Two arm links meet face to face, and two identical halves of a clamp hold them together. Design the half.

From the meeting plane each link has a rim 140 mm across and 5 mm thick, then a flank at 15° down to a 133 mm neck. The neck ends 11.5 mm from the plane, where wider bodies begin. A 112 mm pilot, at which the faces begin, and dowels already align the links.

The clamp must hold 634 N m of twist by friction alone, which is what the joint's brake lets through, and a tilting moment of 480 N m. The links can't be threaded through a closed ring, so it has to go on from the side. A mechanic should open it with one hand tool. It is visible on the finished arm. 80 a year.

The 15° flanks ask for a wedge: a groove that pulls the rims together as the halves close. The groove matches the flanks and has 0.4 mm of room at rim and neck, so it touches nowhere else. A gap of 0.6 mm between the halves keeps them from meeting first.

One M5 screw of grade 12.9 on each side closes it; an 8.8 would give only about 7 kN. At 10 kN apiece and a friction of 0.15, the faces are pressed with π × 10 / tan 23.5° = 72 kN. On a mean radius of 63 mm that holds 0.15 × 72 × 63 = 680 N m, before the clamp's own grip is counted. Tilting only shifts pressure across the faces.

Each half has one counterbored hole and one thread, so both are the same part. The band is 22 mm wide and 161 mm across, so the screw heads lie almost flush.

It is turned as a ring in 7075, for the threads' sake, then halved, drilled, tumbled and painted. Groove, screw seat and thread are masked, since paint there would creep under load and slacken the screws.

CAD program (build123d, mm):

```python
"""Large clamp half."""

from collections import namedtuple
from math import radians, sqrt, tan
from build123d import *

PITCH = {3: 0.5, 4: 0.7, 5: 0.8, 6: 1, 8: 1.25, 10: 1.5}
CLEAR = {3: 3.4, 4: 4.5, 5: 5.5, 6: 6.6, 8: 9, 10: 11}  # ISO 273 medium
COUNTERBORE = {3: 6, 4: 8, 5: 10, 6: 11, 8: 14}
DRILL_POINT = 118
X, Y, Z = Vector(1, 0, 0), Vector(0, 1, 0), Vector(0, 0, 1)


class Sizes:
    def __init__(self, name, **sizes):
        self.name = name
        vars(self).update(sizes)


FLANK = 15
LARGE_RIM = Sizes("Large", d=140, neck=133, tip=5, band=22, pilot=112, dowel=6, screw=5)
CLAMP_GAP = 0.6
GROOVE_PLAY = 0.4
LARGE_CLAMP = Sizes("Large clamp", rim=LARGE_RIM, d=161, bevel=(1, 1))
Bore = namedtuple("Bore", "kind at along d depth pitch through")


def drilled(places, along, d, depth, kind="drill", through=True):
    return [Bore(kind, Vector(at), along, d, depth, 0, through) for at in places]


def spotfaced(places, along, d, depth):
    return drilled(places, along, d, depth, "flat", False)


def tapped(places, along, d, depth, pitch=None, through=False):
    return [Bore("tap", Vector(at), along, d, depth, pitch or PITCH[d], through) for at in places]


def pilot(hole):
    """Diameter and full depth of the drill that opens a hole."""
    if hole.kind == "tap":
        return round(hole.d - hole.pitch + 0.01, 1), hole.depth + 3 * hole.pitch
    if hole.kind == "ream":
        return hole.d - 0.2, hole.depth + 0.5
    return hole.d, hole.depth


def cut_holes(holes):
    cutters = []
    for hole in holes:
        outline = [(0, 0), (hole.d / 2, 0), (hole.d / 2, hole.depth)]
        if hole.through or hole.kind == "flat":
            outline.append((0, hole.depth))
        else:
            d, depth = pilot(hole)
            outline += [(d / 2, hole.depth), (d / 2, depth)] * (d < hole.d) + [(0, depth + d / 2 / tan(radians(DRILL_POINT / 2)))]
        cutter = Solid.revolve(Face(Wire.make_polygon([(r, 0, z) for r, z in outline])), 360, Axis.Z)
        cutters.append(Plane(hole.at, z_dir=hole.along) * cutter)
    add(cutters, mode=Mode.SUBTRACT)


def turn(outline, axis=Axis.Z, mode=Mode.ADD):
    """Revolves an outline of (diameter, length along the axis)."""
    across = -X if abs(axis.direction.Z) > 0.5 else Z
    with BuildSketch(Plane(axis.position, x_dir=across, z_dir=across.cross(axis.direction))) as half:
        Polygon(*[(d / 2, z) for d, z in outline], align=None)
    revolve(half.sketch, axis, mode=mode)


def clamp_outline(c):
    """The groove's flanks wedge two V-rims together."""
    rim, half, slope = c.rim, c.rim.band / 2, tan(radians(FLANK))
    bore, groove = rim.neck + 2 * GROOVE_PLAY, rim.d + 2 * GROOVE_PLAY
    floor, mouth = round(rim.tip - GROOVE_PLAY * slope, 3), round(rim.tip + (rim.d - bore) / 2 * slope, 3)
    return [(bore, -half), (c.d - 2, -half), (c.d, 1 - half), (c.d, half - c.bevel[1]), (c.d - 2 * c.bevel[0], half), (bore, half),
            (bore, mouth), (groove, floor), (groove, -floor), (bore, -mouth)]


def clamp_screw(c):
    """Where a screw's head bears."""
    d = c.rim.screw
    return Vector(c.rim.d / 2 + COUNTERBORE[d] / 2 + 0.6 + (c.d - c.rim.d > 25) * 4, 2 * d, 0)


def clamp_holes(c):
    d, head = c.rim.screw, clamp_screw(c)
    outside = round(sqrt((c.d / 2) ** 2 - (head.X - COUNTERBORE[d] / 2) ** 2) + 1)
    return (spotfaced([(head.X, outside, 0)], -Y, COUNTERBORE[d], outside - head.Y) + drilled([(head.X, CLAMP_GAP / 2, 0)], Y, CLEAR[d], head.Y)
            + tapped([(-head.X, CLAMP_GAP / 2, 0)], Y, d, 2 * d + 1))


c = LARGE_CLAMP

with BuildPart() as half:
    turn(clamp_outline(c))
    split(bisect_by=Plane.ZX.offset(CLAMP_GAP / 2))
    cut_holes(clamp_holes(c))

result = half.part
```
